- Locks a wheelchair drive's steering head to the yoke below it; half a turn of a knob lifts it free.
- Datum: the head's lower face, on the pin's axis.
- Guide: a 12 mm bore from 0 up to 39.8, closed above.
- Yoke: top face 2 mm below the datum, with a reamed hole 8 mm wide and 7 deep.
- Knob shaft: crosswise, axis 32 up and 2 ahead of the pin's. Its 14 mm disc faces the pin 4.4 mm from the pin's axis and carries a crank 4 mm thick, 3.3 long, with 3 mm of throw.
- The crank must stop at both dead centres, and the pin must not turn.
- Sideways load: 2.1 kN at the yoke, both directions.
- Outdoors, greased.
- One per drive, 600 a year.

The crank's throw gives 6 mm of lift, and that fixes the tip. Locked, it reaches 5.3 mm into the yoke; lifted, it clears the yoke by 0.7 mm. The tip is 7.96 mm thick with a tapered end that finds the hole. 2.1 kN shears it at 42 MPa and presses on about 3.4 mm of straight hole with some 78 MPa.

The pin is turned from 42CrMo4 and nickel plated against rust. The body is 11.96 mm, guided in the bore down to 2 mm above the yoke, so the tip hardly bends.

A milled flat, 4.3 mm from the axis, lies against the shaft's disc and keeps the pin from turning. It starts low enough to clear the disc when the pin is up. A 4 mm cross slot takes the crank. It is open at the rear, and its closed end is centred 2 mm ahead of the axis, exactly where the crank stands at both dead centres. So the slot is also the knob's stop.

The part in FreeCAD (millimetres):

```python
"""Lock pin. The crank runs in its slot, whose closed end stops the knob at both dead centres."""

import FreeCAD as App
import Part
from FreeCAD import Vector

LOCK_AT = (-19.5, 32)
PIN_AT = (30, -17.5)
PIN_BODY = 12
PIN_TIP = 8
PIN_FLAT = 4.3
LOCK_D = 14
LOCK_THROW = 3
CRANK_D = 4
CRANK_L = 3.3
SLOT_AT = LOCK_AT[1] - LOCK_THROW
PIN_FOOT, PIN_TOP = -1.3 - 2 * LOCK_THROW, SLOT_AT + CRANK_D / 2 + 2.5


def section(points):
    """Half a section, radius and height, to revolve about z."""
    corners = [Vector(r, 0, z) for r, z in points]
    return Part.Face(Part.makePolygon(corners + corners[:1]))


PIN_SECTION = [
    (0, PIN_FOOT),
    (PIN_TIP / 2 - 0.7, PIN_FOOT),
    (PIN_TIP / 2 - 0.02, PIN_FOOT + 1.5),
    (PIN_TIP / 2 - 0.02, -1.5),
    (PIN_BODY / 2 - 0.02 - 0.3, -1.5),
    (PIN_BODY / 2 - 0.02, -1.5 + 0.3),
    (PIN_BODY / 2 - 0.02, PIN_TOP - 0.5),
    (PIN_BODY / 2 - 0.02 - 0.5, PIN_TOP),
    (0, PIN_TOP),
]
FLAT_FROM, SLOT_END = LOCK_AT[1] - LOCK_D / 2 - 2 * LOCK_THROW - 0.5, LOCK_AT[0] - PIN_AT[1]

pin = section(PIN_SECTION).revolve(Vector(0, 0, 0), Vector(0, 0, 1), 360)

# the crank's disc lies on this flat and keeps the pin from turning
flat = Part.makeBox(4, PIN_BODY, PIN_TOP, Vector(PIN_FLAT, -PIN_BODY / 2, FLAT_FROM))
pin = pin.cut(flat)

# the slot is open towards +y and round at its closed end
r = CRANK_D / 2
low_end = Vector(PIN_FLAT, SLOT_END, SLOT_AT - r)
high_end = Vector(PIN_FLAT, SLOT_END, SLOT_AT + r)
low_mouth = Vector(PIN_FLAT, PIN_BODY / 2, SLOT_AT - r)
high_mouth = Vector(PIN_FLAT, PIN_BODY / 2, SLOT_AT + r)
slot = Part.Wire([
    Part.LineSegment(low_end, low_mouth).toShape(),
    Part.LineSegment(low_mouth, high_mouth).toShape(),
    Part.LineSegment(high_mouth, high_end).toShape(),
    Part.Arc(high_end, Vector(PIN_FLAT, SLOT_END - r, SLOT_AT), low_end).toShape(),
])
pin = pin.cut(Part.Face(slot).extrude(Vector(-CRANK_L - 0.2, 0, 0)))

result = pin
Part.show(result)
```
